This part joins a pumping well to the underside of an etch chamber and lets the gas pass down round a stem of 170. With the chamber's underside and axis as datum, there is a hole of 230 in the chamber's floor, eight M8 threads on a circle of 278, the first 22.5° from the pump's direction, and an O-ring 240 x 4; the well's tube, 254 outside with a wall of 3, ends 8 below the face, and a bellows flange of 40 x 64 with corners of radius 6, bolted to the same face, is centred 152 from the axis on the side away from the pump, its long side across that direction. Air pushes the well upward with 4.6 kN, the inside is at 1e-6 mbar with fluorine exhaust, and 30 a year are required.

Sealing, centring and welding all meet in this ring, so seal face, spigot and throat are turned in one chucking from 304L plate, which welds cleanly to the tube.

A spigot of 229.8, 3 high, centres the well in the floor's hole. The throat of 224 leaves it a wall of 2.9 and gives the gas π/4 x (224² - 170²) = 16,700 mm² round the stem.

The O-ring's groove is 3 deep, a squeeze of 25%. Below, a socket of 254.2, 6 deep, locates the tube; with the flange 14 thick, 5 of metal remains between groove and socket.

The air's 0.101 x π/4 x 240² = 4.6 kN presses the joint shut, so the eight screws mainly carry weight and seat the seal.

A notch of 42 x 66 lets the bellows flange lie on the same face with 1 to spare. It stops 5.8 short of the groove.

The model, in CadQuery:

```python
"""Well top flange. Z = 0 is its lower face, 14 below the chamber's underside; Z points up and +X toward the pump."""

import cadquery as cq

CLEARANCE = {3: 3.4, 4: 4.5, 5: 5.5, 6: 6.6, 8: 9}
SEAL_GROOVE = {2: (2.7, 1.5), 3: (4, 2.3), 3.5: (4.6, 2.6), 4: (5.2, 3), 5: (6.5, 3.8)}  # cord: width, depth
LEAD_IN, PILOT, PILOT_PLAY, SOCKET_PLAY = 0.5, 3, 0.1, 0.2  # chamfer; a spigot's height and play; a tube's play in its weld socket
FLOOR_HOLE = 230
WELL_SEAL = (240, 4)
WELL_D = 254
FLANGE_T = 14
WELL_SOCKET = 6
TOP_FLANGE_D = 296
THROAT = 224
WELL_SCREWS = (278, 8, 22.5)  # circle, count, start angle
LIFT_X = -152
BELLOWS_FLANGE = (40, 64, 12)
BELLOWS_FLANGE_R = 6

base = cq.Workplane("XY")
top = cq.Workplane("XY", origin=(0, 0, FLANGE_T))

flange = base.circle(TOP_FLANGE_D / 2).extrude(FLANGE_T)

# A spigot that centres the piece in a hole of its neighbour.
spigot = top.circle(FLOOR_HOLE / 2 - PILOT_PLAY).extrude(PILOT).faces(">Z").edges().chamfer(LEAD_IN)
flange = flange.union(spigot)

# Throat and weld socket
flange = flange.cut(base.circle(THROAT / 2).extrude(FLANGE_T + PILOT))
flange = flange.cut(base.circle((WELL_D + SOCKET_PLAY) / 2).extrude(WELL_SOCKET))

# The ring hugs the groove's inner wall.
seal_r = WELL_SEAL[0] / 2
groove_width, groove_depth = SEAL_GROOVE[WELL_SEAL[1]]
flange = flange.cut(top.circle(seal_r + groove_width).circle(seal_r).extrude(-groove_depth))

# Screw holes
screw_circle, screw_count, screw_start = WELL_SCREWS
flange = flange.cut(
    base.polarArray(screw_circle / 2, screw_start, 360, screw_count)
    .circle(CLEARANCE[8] / 2)
    .extrude(FLANGE_T)
)

# Pocket for the bellows flange
pocket = (
    cq.Workplane("XY", origin=(LIFT_X, 0, 0))
    .rect(BELLOWS_FLANGE[0] + 2, BELLOWS_FLANGE[1] + 2)
    .extrude(FLANGE_T)
    .edges("|Z")
    .fillet(BELLOWS_FLANGE_R + 1)
)
flange = flange.cut(pocket)

result = flange
```
